A gas flow controller has its display, lamps and keys on a circuit board under the case lid. Design the bare board; its tracks are laid out later. Datum: lid centre, x to the right, y rearward, depth from the lid's outer face.

- The upper face sits 8 mm deep, against M3 threaded posts at (-37.5, -5), (37.5, -5) and (17.5, 1.5).
- Display centre (-8, 2.5): two rows of six 0.6 mm pins, 2.54 mm apart along x, rows 7.62 mm apart.
- Six surface-mount switches at y = -9, x = ±5.25, ±15.75, ±26.25, each 9 mm long over its terminals and 6 mm wide. A press takes about 4 N over 0.25 mm.
- Lamp centres reach y = 12.5.
- Room: x ±43.8, y -16.1 to 15.9. Four 6.3 mm lid nuts at x = ±36.5, 6.8 mm deep, reach in to y = -14.6 and 14.4, their screws to ±13.5.
- 5 V, -10 to 60 °C.
- 3,000 a year.

The lid nuts decide the outline. Switches and lamps need a board about 30 mm wide, but at that width its ends would run into the nuts. So only the middle 65 mm is 30 mm wide. It holds the switch row, 61.5 mm over the terminals, and stops 0.85 mm short of the nuts. The ends narrow to 21 mm, which leaves 3 mm to the screw tips, and run out to 84 mm overall to take the outer posts.

The board is 1.6 mm FR4, etched, drilled and cut to outline. FR4 insulates and stands soldering. The longest gap between neighbouring posts is 55 mm along x. Taken as a strip 21 mm wide, it sinks 4 x 55³ / (48 x 20,000 x 7.2) = 0.1 mm under a key press. The keys lie forward of the posts and also twist it, so their feel is to be tested.

Three 3.2 mm holes clear the M3 screws. Twelve 1 mm holes leave 0.2 mm round the display's pins for solder.

The part in OpenSCAD (millimetres):

```openscad
// Display board. x and y count from the lid's centre; z = 0 is the board's underside,
// 9.6 mm below the lid's outer face, and z rises toward the lid.

$fn = 96;

DISPLAY_X = -8;
DISPLAY_Y = 2.5;
BOARD_T = 1.6;
BOARD_R = 1;
BOARD_HOLE = 3.2;
PIN_PITCH = 2.54;
PIN_HOLE = 1;
PANEL_L = 84;
PANEL_W = 30;
PANEL_WIDE_L = 65;
PANEL_END_W = 21;
PANEL_POSTS = [[-37.5, -5], [37.5, -5], [17.5, 1.5]];
DISPLAY_PINS = [for (row = [-1, 1], i = [0:5]) [PIN_PITCH * (i - 2.5) * -row, 1.5 * PIN_PITCH * row]];

// rounds the outer and the inner corners
module fillet_corners(r) {
    offset(r = r) offset(r = -2 * r) offset(delta = r) children();
}

module outline() {
    difference() {
        fillet_corners(BOARD_R) {
            square([PANEL_WIDE_L, PANEL_W], center = true);
            square([PANEL_L, PANEL_END_W], center = true);  // the narrow ends pass the lid's screws
        }
        for (p = PANEL_POSTS)
            translate(p) circle(d = BOARD_HOLE);
        translate([DISPLAY_X, DISPLAY_Y])
            for (p = DISPLAY_PINS)
                translate(p) circle(d = PIN_HOLE);
    }
}

module board() {
    linear_extrude(height = BOARD_T) outline();
}

board();
```
